- One of the two lugs that take a hydraulic cylinder's push into a swinging arm, which keeps a saw wire tight.
- Datum: the arm's pivot axis, and the flat outer face of the arm's 8 mm S355 web.
- The cylinder's 30 mm pin lies 457 mm from the pivot and 61 mm above the face. Its eye is 31 mm wide and 27 mm in radius; the lugs stand 32 mm apart.
- The web is 64 mm wide, between side plates that rise about 10 mm above it.
- The cylinder comes from the pivot's side. Its barrel, 68 mm or less across, stops 64 mm short of the pin.
- Load: 12.6 kN on this lug, nearly along the arm, away from the pivot.
- Slurry, constant small movement. 5 a year.

The push runs along the arm but 61 mm above it, so it tries to tip the lug over toward the arm's tip. The lug therefore reaches that way. Its base is 275 mm long, starting 42 mm before the pin, and the outline slopes from a 32 mm radius round the pin down to a 10 mm high toe. The tipping moment is 12.6 x 0.061 = 0.77 kN m, only 6 MPa over that base.

On the pivot's side the lug ends 32 mm from the pin at the cylinder's height, well clear of the barrel.

It is laser-cut from 10 mm S355 and welded to the web. The pin's hole is finished to 30 mm by boring after welding, so that both lugs share the load. The pin bears with 12 600 / (30 x 10) = 42 MPa, and 17 mm of steel surrounds the hole.

The part in OpenSCAD (millimetres):

```openscad
// Tension lug: x runs along the arm and y outward, both from the pivot axis, so the web's outer face is y = 54.

$fn = 192;

MEDIUM = 10;  // the lug's thickness
WEB = 8;  // thickness of the arm's web
INSET = 14;  // from a plate's edge to the middle of its web, a land for the fillet weld
RAM_PIN_D = 30;
TENSION_HALF = 66;
TENSION_LUG = [457, 115];
TENSION_LUG_R = 32;

eps = 0.01;

TENSION_WEB_Y = TENSION_HALF - INSET - 2;

root = TENSION_WEB_Y + WEB / 2;

module profile() {
    hull() {
        polygon([[415, root], [690, root], [690, root + 10]]);
        translate(TENSION_LUG) circle(r = TENSION_LUG_R);
    }
}

difference() {
    linear_extrude(height = MEDIUM, center = true) profile();
    translate(TENSION_LUG)
        cylinder(d = RAM_PIN_D, h = MEDIUM + 2 * eps, center = true);
}
```
